Two uprights flank the ladder of a bunk bed and stand on the floor in line with its 20 mm thick front rails; 10,000 are needed a year. Heights are from the floor. On the edge away from the ladder, deck rails have 8 mm dowels at 48, 68, 831 and 851 mm; guard rails have dowels at 978 and 1105 mm and M6 bolts, put in from the opposite edge, at 945 and 1072 mm. On the ladder edge, rails have dowels at 48, 118, 831 and 851 mm; treads have dowels at 228 and 523 mm and bolts at 261 and 556 mm, again from the opposite edge. All dowels enter 12 mm. Behind the upright, battens are held by pairs of M6 bolts 64 mm apart, at 33.5 and 816.5 mm. The guard's top is at 1120 mm, and a 500 N push may act across the rails at 1090 mm. The highest mattress top, 957 mm, must be marked for good.

The push bends the upright about its upper batten bolts: 500 N x 273.5 mm = 137 N·m. The thickness stays at 20 mm, flush with the rails, so width has to give the strength. At 100 mm, less two 7 mm holes, the stress is 24 MPa; at 80 mm it would be 31 MPa. I choose knot-free pine with the grain upright, because a knot at those holes would take away the margin.

The bolts for guards and treads cross the full width. Their 7 mm bores are drilled 51 mm deep from each edge and meet in the middle, which halves the drill's wander. Dowel bores are 13 mm deep.

Every bore lies on the mid-plane or goes straight through, so one piece turned half round serves the other side of the ladder. The mattress mark is a routed V-groove, 1 mm deep, on both faces.

Rounding only the long edges would leave the top end square, where a child on the ladder takes hold. So its four edges are rounded to 2 mm as well.

The part in FreeCAD (millimetres):

```python
"""Stile."""

import FreeCAD as App
import Part
from FreeCAD import Vector

HEIGHT = 1120
EASE = 2  # radius on the long edges of all timber, and round the top end, where hands take hold
RAIL_T = 20
LEVELS = LOWER, DECK, MIDDLE, TOP = 23, 806, 933, 1060  # lower edges of the rails
SIDE_PINS = 12, 45
TREAD_PINS = 45, 12  # the dowel lies low, under the whole depth of the tread
RAIL_DOWELS, SILL_DOWELS = (25, 45), (25, 95)  # the two dowels where a deck rail meets a stile
BOLT_BORE = 7
DOWEL_D = 8
DOWEL_IN_FACE = 12
DOWEL_ROOM = 1
STILE_T = RAIL_T  # flush with the rails
STILE_W, STILE_BOLT_PITCH = 100, 64  # knot-free
TREAD_COUNT = 2
TREAD_PITCH = 295
TREADS = [DECK - k * TREAD_PITCH for k in range(TREAD_COUNT, 0, -1)]
SLAT_T = 20
CLEAT_H = 21
MATTRESS_T, MARK_DEPTH = 110, 1  # a line across both faces of each stile marks the top of the thickest mattress
MARK_Z = DECK + CLEAT_H + SLAT_T + MATTRESS_T
X = Vector(1, 0, 0)
Y = Vector(0, 1, 0)


def row(count, pitch, middle=0):
    return [middle + (k - (count - 1) / 2) * pitch for k in range(count)]


def bore(at, along, d, depth):
    return Part.makeCylinder(d / 2, depth, Vector(*at), along)


def face_dowel(at, along):
    return bore(at, along, DOWEL_D, DOWEL_IN_FACE + DOWEL_ROOM)


def edge_dowels(way, heights):
    return [face_dowel((way * STILE_W / 2, 0, z), X * -way) for z in heights]


def stile_seats(way, levels, pins):
    """For the rails that are bolted to one edge of a stile. The long bores are drilled from both edges."""
    bolt, dowel = pins
    return edge_dowels(way, [z + dowel for z in levels]) + [
        bore((-STILE_W / 2, 0, z + bolt), X, BOLT_BORE, STILE_W) for z in levels]


DECKS, GUARDS = (LOWER, DECK), (MIDDLE, TOP)
OUTER_DOWELS = [z + up for z in DECKS for up in RAIL_DOWELS]
INNER_DOWELS = [LOWER + up for up in SILL_DOWELS] + [DECK + up for up in RAIL_DOWELS]
STILE_BORES = stile_seats(-1, GUARDS, SIDE_PINS) + stile_seats(1, TREADS, TREAD_PINS) + edge_dowels(-1, OUTER_DOWELS) + edge_dowels(1, INNER_DOWELS) + [
    bore((x, -STILE_T / 2, z + CLEAT_H / 2), Y, BOLT_BORE, STILE_T) for z in DECKS for x in row(2, STILE_BOLT_PITCH)]


def standing(length, wide, thick, bores):
    timber = Part.makeBox(wide, thick, length, Vector(-wide / 2, -thick / 2, 0))
    eased = [edge for edge in timber.Edges if edge.BoundBox.ZMax > length / 2]
    return timber.makeFillet(EASE, eased).cut(bores)


def mark(y):
    x = -STILE_W / 2
    corners = [
        Vector(x, y + MARK_DEPTH, MARK_Z),
        Vector(x, y, MARK_Z + MARK_DEPTH),
        Vector(x, y - MARK_DEPTH, MARK_Z),
        Vector(x, y, MARK_Z - MARK_DEPTH),
    ]
    return Part.Face(Part.makePolygon(corners + corners[:1])).extrude(X * STILE_W)


marks = [mark(-STILE_T / 2), mark(STILE_T / 2)]

stile = standing(HEIGHT, STILE_W, STILE_T, STILE_BORES).cut(marks)

result = stile
Part.show(result)
```
